- Keeps a 75 × 105 × 16 ball bearing from creeping out of its bore in an aluminium wall inside a robot's forearm.
- Datum: the wall's face, flush with the bearing. The outer ring covers diameters 94 to 105 mm.
- Four M5 threads in the wall on a 117 mm circle.
- The bearing already carries a pulley. Its 98 mm flange starts 5 mm from the datum, and a belt runs from 9 mm on.
- The only way in is a coaxial 130 mm opening, past the pulley.
- Thrust: the shafts' weight with the forearm upright, about 200 N.
- Dry, closed room.
- Need: 600 a year.

Everything here turns on getting the piece in. It must pass a 130 mm opening and then slip over a 98 mm pulley flange, yet still cover a bearing 105 mm across. A flat ring of 129 mm outside and 99 mm inside does all three and overlaps the outer ring by 3 mm all round, without touching the inner one.

The load is trifling, so thickness follows from the room: 3 mm of S235 leaves 2 mm to the pulley's flange, and 5 mm high M5 heads end 1 mm short of the belt. The ring is laser-cut from sheet with its four 5.5 mm holes and needs no machining. Between hole and outer edge 3.2 mm of metal remain, enough for 50 N a screw.

CAD program (CadQuery, mm):

```python
"""Bearing retainer."""

import cadquery as cq

CLEARANCE = {5: 5.5}

RETAINER = (99, 129, 3)
RETAINER_SCREWS = (4, 117, 5)  # count, pitch circle diameter, size

bore, outside, thickness = RETAINER
count, pitch_circle, size = RETAINER_SCREWS

result = (
    cq.Workplane("XY")
    .circle(outside / 2)
    .circle(bore / 2)
    .extrude(thickness)
    .faces(">Z")
    .workplane(origin=(0, 0, thickness))
    .polarArray(pitch_circle / 2, 0, 360, count)
    .hole(CLEARANCE[size])
)
```
